We need the top panel of a tracked robot, 20 a year, for dry rooms. It carries a 0.5 kg computer and cameras and braces the side plates. Datum: top face on the centre line, x forward, y left, mm.

- Inner plates, 5 thick: inner faces y ±135, openings 94.2 × 5.2 centred on x −18.5, M3 × 20 screws at x −70.5 and 34.5 in the panel's mid-plane.
- Outer plates: inner faces y ±201.5, slots 20.2 × 5.2 at x −45.5 and 8.5.
- Upright tabs 40 × 5 from below: (102, 0) across; (−38, ±57.5) lengthwise.
- M3 edge screws: (17, ±131).
- Gearmotors, 40.5 diameter, lie along y at x −38, 21 above the face. Their encoders, 26 wide, hang 15 below it at y ±29 to ±38, and wiring passes down between them.
- Toothed wheels, 55 diameter on the same axis, have teeth at y ±146 to ±170.

One outer plate may bring in 27 N.

The motors and wheels decide the outline. I use 5 mm plywood, cut by laser, to suit the 5.2 mm openings. The main area is 135 × 270 mm, and a tongue of 60 × 120 mm runs forward to the front upright and gives the payload more room.

An opening of 40 × 90 mm lets the encoders and their plugs hang through, with 7 mm free on each side of the housings, and passes the wiring.

The webs to the outer plates are 94 mm wide, but the toothed wheels dip through the panel's level. A notch from y 144 to 185 clears the teeth and leaves a neck of 35 mm. There 27 N gives 27 × 60 / 146 = 11 MPa, which plywood bears.

The inner plates' screws run into T-slots with pockets for M3 nuts, since a plywood edge holds no thread.

The part in CadQuery (millimetres):

```python
"""Upper deck. Its underside lies on z = 0, and its top face, the brief's datum, on z = 5."""

import cadquery as cq

SIDES = {"left": 1, "right": -1}
MOTOR_X = -38
PLY = 5
PLY_PLAY = 0.2  # in tab and slot joints
DECK = 270
UPPER_X = (-85.5, 49.5)
TONGUE = (60, 120)
OPENING = (40, 90)
BAY = 61.5  # between an inner and an outer plate
INNER_Y = DECK / 2
BAY_Y = INNER_Y + PLY
OUTER_Y = BAY_Y + BAY
UPPER_WEB = (-65.5, 28.5)
NOTCH_X = -6.5
NOTCH_Y = (144, 185)
WEB_TAB = 20  # two on each web, into the outer plate
WEB_TAB_IN = 20
T_SLOT = (3.2, 30)
T_POCKET = (10, 3)  # wider than its nut, which a screwdriver's blade wedges while the screw is drawn tight
T_POCKETS = (10, 20)
T_IN = 15
UPPER_T = (UPPER_X[0] + T_IN, UPPER_X[1] - T_IN)
UPRIGHT_TAB = (40, 4)
UPRIGHTS = [(102, 0, 90), (MOTOR_X, 57.5, 0), (MOTOR_X, -57.5, 0)]  # x, y, heading
EDGE_SCREW_Y = INNER_Y - 4
UPPER_EDGE_X = (17,)
M3_HOLE = 3.6


def web_tabs(web):
    return web[0] + WEB_TAB_IN, web[1] - WEB_TAB_IN


def web_outline(web):
    """Both webs of a deck, which pass through the inner plates, and their tabs."""
    return (
        cq.Workplane("XY")
        .moveTo(sum(web) / 2, 0)
        .rect(web[1] - web[0], 2 * OUTER_Y)
        .extrude(PLY)
        .pushPoints([(x, 0) for x in web_tabs(web)])
        .rect(WEB_TAB, 2 * (OUTER_Y + PLY))
        .extrude(PLY)
    )


def deck_cuts(deck, t_slots, edge_screws):
    """T-slots with two nut pockets, edge screw holes and the uprights' slots."""
    sides = SIDES.values()
    deck = (
        deck.pushPoints([(x, side * (INNER_Y - T_SLOT[1] / 2)) for side in sides for x in t_slots])
        .rect(*T_SLOT)
        .cutBlind(PLY)
        .pushPoints([(x, side * (INNER_Y - depth)) for side in sides for x in t_slots for depth in T_POCKETS])
        .rect(*T_POCKET)
        .cutBlind(PLY)
        .pushPoints([(x, side * EDGE_SCREW_Y) for side in sides for x in edge_screws])
        .circle(M3_HOLE / 2)
        .cutBlind(PLY)
    )
    for x, y, heading in UPRIGHTS:
        slot = (
            cq.Workplane("XY")
            .rect(UPRIGHT_TAB[0] + PLY_PLAY, PLY + PLY_PLAY)
            .extrude(PLY)
            .rotate((0, 0, 0), (0, 0, 1), heading)
            .translate((x, y, 0))
        )
        deck = deck.cut(slot)
    return deck


deck = (
    cq.Workplane("XY")
    .moveTo(sum(UPPER_X) / 2, 0)
    .rect(UPPER_X[1] - UPPER_X[0], DECK)
    .extrude(PLY)
    .moveTo(UPPER_X[1] + TONGUE[0] / 2, 0)
    .rect(*TONGUE)
    .extrude(PLY)
    .union(web_outline(UPPER_WEB))
    # room for the sprockets
    .pushPoints([((UPPER_WEB[0] + NOTCH_X) / 2, side * sum(NOTCH_Y) / 2) for side in SIDES.values()])
    .rect(NOTCH_X - UPPER_WEB[0], NOTCH_Y[1] - NOTCH_Y[0])
    .cutBlind(PLY)
    .moveTo(MOTOR_X, 0)
    .rect(*OPENING)
    .cutBlind(PLY)
)

result = deck_cuts(deck, UPPER_T, UPPER_EDGE_X)
```
